- One of two parallel side plates that swing a patient's thumb open and shut through 40°.
- Datum is the pivot; x runs to the thumb tip, y up.
- Three sleeves, 5 mm across, hold the plates 8.4 mm apart at (0, 0), (10.3, 13) and (64.5, 20). The pivot's M3 screw comes from the other plate and ends in this one. The other two M3 screws enter here and end in the other plate.
- An ear that takes the drive's pull lies on the outer face, with M3 screws at (16.7, 19) and (34.3, 19.5).
- To shorten the opening, a 6 mm post is set 7.8 mm behind the pivot, 13.5 or 17.5 mm up, and must meet the plate's rear edge squarely.
- A 50 N push acts at (95, 31), shared by both plates.
- Yearly need: 30.

The worst section is at the outer ear screw. There the push has a lever of about 61 mm, so each plate carries 1.5 N m. The plate is about 11 mm high and 5 mm thick there. With the screw's hole taken out, the stress is about 23 MPa, well inside polycarbonate's range.

Polycarbonate also takes threads, so the pivot screw and both ear screws go straight into tapped M3 holes, without nuts. The other two holes are 3.2 mm clearance.

The rear edge is a straight flat 4.8 mm behind the pivot and runs up to the top corner. The post's 3 mm radius meets it squarely at either setting. Toward the tip the outline narrows to a 4.7 mm radius round the last sleeve, where little bending is left. The whole part is a flat profile milled from sheet.

The model, in CadQuery:

```python
"""Near lever, about its pivot. Here x runs away from the thumb tip, so the brief's x values are negative."""

import math
import cadquery as cq

SHEET = 5
M3 = 3
M3_FIT = 3.2
LEVER_HUB_R = 4.8
CAP_PIN = (-64.5, 20)
STOP_PIN = (-10.3, 13)
NOSE_R = 4.7
EAR_SCREWS = ((-34.3, 19.5), (-16.7, 19))


def hub(at, r):
    """A circle that the outline runs round; hollow if r is negative."""
    return complex(*at), r, 0


def corner(x, y, r):
    return complex(x, y), 0, r


def xy(p):
    return p.real, p.imag


def outline(items):
    """The closed wire of the tangents from each hub or corner to the next."""
    runs = []
    for (a, ra, _), (b, rb, _) in zip(items, items[1:] + items[:1]):
        tilt = math.asin((ra - rb) / abs(b - a))
        way = (b - a) / abs(b - a) * complex(math.cos(tilt), math.sin(tilt))
        runs.append([a - 1j * way * ra, b - 1j * way * rb, way])
    for (_, _, r), before, after in zip(items, runs[-1:] + runs, runs):
        turn = after[2] / before[2]
        back = r * math.tan(abs(math.atan2(turn.imag, turn.real)) / 2)
        before[1], after[0] = before[1] - back * before[2], after[0] + back * after[2]
    wire = cq.Workplane("XY").moveTo(*xy(runs[0][0]))
    for (_, b, _), (c, _, _) in zip(runs, runs[1:] + runs[:1]):
        wire = wire.lineTo(*xy(b)).tangentArcPoint(xy(c), relative=False)
    return wire.close()


def lever_outline(*nose):
    return outline([hub((0, 0), LEVER_HUB_R), corner(LEVER_HUB_R, 22.8, 5), corner(-17, 22.7, 30), corner(-27, 21.3, 25), corner(-52, 25.5, 60), *nose, corner(-24, 10.5, 70)])


result = (
    lever_outline(hub(CAP_PIN, NOSE_R))
    .extrude(SHEET)
    .faces(">Z")
    .workplane(origin=(0, 0, 0))
    .pushPoints([STOP_PIN, CAP_PIN])
    .hole(M3_FIT)
    .pushPoints([(0, 0), *EAR_SCREWS])
    .hole(M3)
)
```
